A cup-shaped piston reduces the pump's flow when oil enters it. This part carries the cup, feeds it and stops it at full flow.

Measure from the port block's face into the case. The block has an M20 x 1.5 hole, 20.5 mm deep, with a 5 mm oil way behind. The cup is hardened, 24 mm in bore and 33 mm deep, and its rim is 27 mm outside and 25 mm inside. The rim must stop at 6 mm at full flow, where it is pressed on with about 3.8 kN, and it stands at 24 mm at zero flow.

Control oil can reach delivery pressure, 315 bar at the peak; the case around is at 2 bar. The cup must not hunt, and near zero flow its oil should find a way out. Plan for 3,000 a year.

The cup slides on this part, so it is turned from 27 mm hexagon bar in 16MnCr5, hardened and ground.

The stem is 23.97 mm, 0.03 under the cup's bore, and seals by fit. It ends 38 mm from the block, 1 mm short of the cup's floor at full flow, and still guides 14 mm at zero flow.

The 6 mm hexagon collar takes the spanner and is also the stop. The rim meets its 26 mm face on a narrow ring of about 40 mm², so 3.8 kN gives some 95 MPa, which hardened steel bears.

A 5 mm bore feeds the cup through a 1.8 mm throttle in the threaded end. A 0.7 mm bleed through the collar lets a little oil out to the case. Together they damp the cup; their sizes are to be tuned on test. A 2 mm hole in the stem, 24.5 mm from the block, is partly uncovered as the rim nears zero flow and spills the oil.

CAD program (OpenSCAD, mm):

```openscad
// Control guide. z = 0 is the port block's face; the thread points up into the block, the stem down into the case.

$fn = 96;

JET_L = 2;
GUIDE_M = 20;
GUIDE_HEX = 27;
GUIDE_COLLAR = 6;
GUIDE_THREAD = 18;
FEED_D = 5;
CONTROL_BORE = 24;
CONTROL_GUIDE_L = 32;
SPILL_D = 2;
SPILL_AT = 18.5;
// orifices that damp the control piston: in its feed, and from there to the case
THROTTLE_D = 1.8;
BLEED_D = 0.7;
BLEED_WAY_D = 2.5;

eps = 0.01;

function across_corners(flats) = flats / cos(30);

// A lathe section through points [diameter, z].
module half_section(points) {
    polygon([for (p = points) [p[0] / 2, p[1]]]);
}

// A blind hole with the drill's point, down from z = 0.
module drilled(d, depth) {
    rotate_extrude()
        half_section([[0, -depth - 0.18 * d], [d, -depth], [d, eps], [0, eps]]);
}

// A piece turned from hexagon bar of these flats.
module turned(outside, inside, flats) {
    intersection() {
        rotate_extrude() half_section(concat(outside, inside));
        cylinder(d = across_corners(flats), h = 200, center = true, $fn = 6);
    }
}

// A hexagon's blank, with its corners broken at 30 degrees.
function collar(flats, z0, z1) =
    let (d = across_corners(flats) + 0.2,
         rise = (d - flats + 1) / 2 * tan(30))
    [[flats - 1, z0], [d, z0 + rise], [d, z1 - rise], [flats - 1, z1]];

GUIDE_FOOT = concat(
    collar(GUIDE_HEX, -GUIDE_COLLAR, 0),
    [
        [GUIDE_M - 2.4, 0],
        [GUIDE_M - 2.4, 3],
        [GUIDE_M, 4.2],
        [GUIDE_M, GUIDE_THREAD - 1],
        [GUIDE_M - 2, GUIDE_THREAD]
    ]
);
CONTROL_STEM_D = CONTROL_BORE - 0.03;
CONTROL_END = -GUIDE_COLLAR - CONTROL_GUIDE_L;
CONTROL_GUIDE = concat(
    [
        [CONTROL_STEM_D - 1, CONTROL_END],
        [CONTROL_STEM_D, CONTROL_END + 0.5],
        [CONTROL_STEM_D, -GUIDE_COLLAR]
    ],
    GUIDE_FOOT
);
BLEED_WAY_L = (GUIDE_HEX - FEED_D) / 2 - JET_L;

module guide() {
    difference() {
        turned(CONTROL_GUIDE, [[THROTTLE_D, GUIDE_THREAD], [THROTTLE_D, CONTROL_END]], GUIDE_HEX);

        translate([0, 0, CONTROL_END]) rotate([180, 0, 0])
            drilled(FEED_D, GUIDE_THREAD - 2 * JET_L - CONTROL_END);

        translate([0, GUIDE_HEX / 2, -GUIDE_COLLAR / 2]) rotate([-90, 0, 0]) {
            drilled(BLEED_WAY_D, BLEED_WAY_L);
            drilled(BLEED_D, GUIDE_HEX / 2);
        }

        translate([0, CONTROL_BORE / 2, -GUIDE_COLLAR - SPILL_AT]) rotate([-90, 0, 0])
            drilled(SPILL_D, CONTROL_BORE / 2);
    }
}

guide();
```
